- Lies between the tip of a clamp screw and the copper tongue of a cable terminal, and protects the copper.
- Screw: M6, flat tip 4 in diameter, turning under up to 4.5 kN, and retightened in service.
- Tongue: hard copper, 9 wide, yield about 250 MPa.
- Side room: two steel legs, 9.4 apart. Lengthwise: a chamber of 21.
- Every millimetre of thickness makes the clamp taller; 2 is the most we can give.
- It is loose at assembly and must stay in place without fixing.
- 60,000 a year.

On bare copper the screw's tip would press with 4500 / 12.6 mm² = 360 MPa, well above yield, and would dig in as it turns. A steel plate spreads the load. At 1.5 mm thick, with the force spreading at 45 degrees, it reaches the copper over a circle of 7 mm, at about 117 MPa. That leaves 0.5 mm of the height allowed.

The outline is what keeps it in place. It is 9 × 20 mm, so the legs hold it sideways with 0.2 mm a side and the chamber's ends hold it lengthwise. Corners are rounded to 1 mm.

It is blanked from DC01 strip, which punches easily, then case-hardened so that the turning tip does not gall it, and zinc plated. It is flat and the same on both faces, so it can be dropped in either way up.

The part in OpenSCAD (millimetres):

```openscad
// Pressure plate. Keeps the screw's tip out of the copper

$fn = 96;

TONGUE_W = 9;
CAGE_L = 20;
PRESSURE_T = 1.5;
CORNER_R = 1;

module plate() {
    linear_extrude(height = PRESSURE_T)
        offset(r = CORNER_R)
            square([TONGUE_W - 2 * CORNER_R, CAGE_L - 2 * CORNER_R], center = true);
}

plate();
```
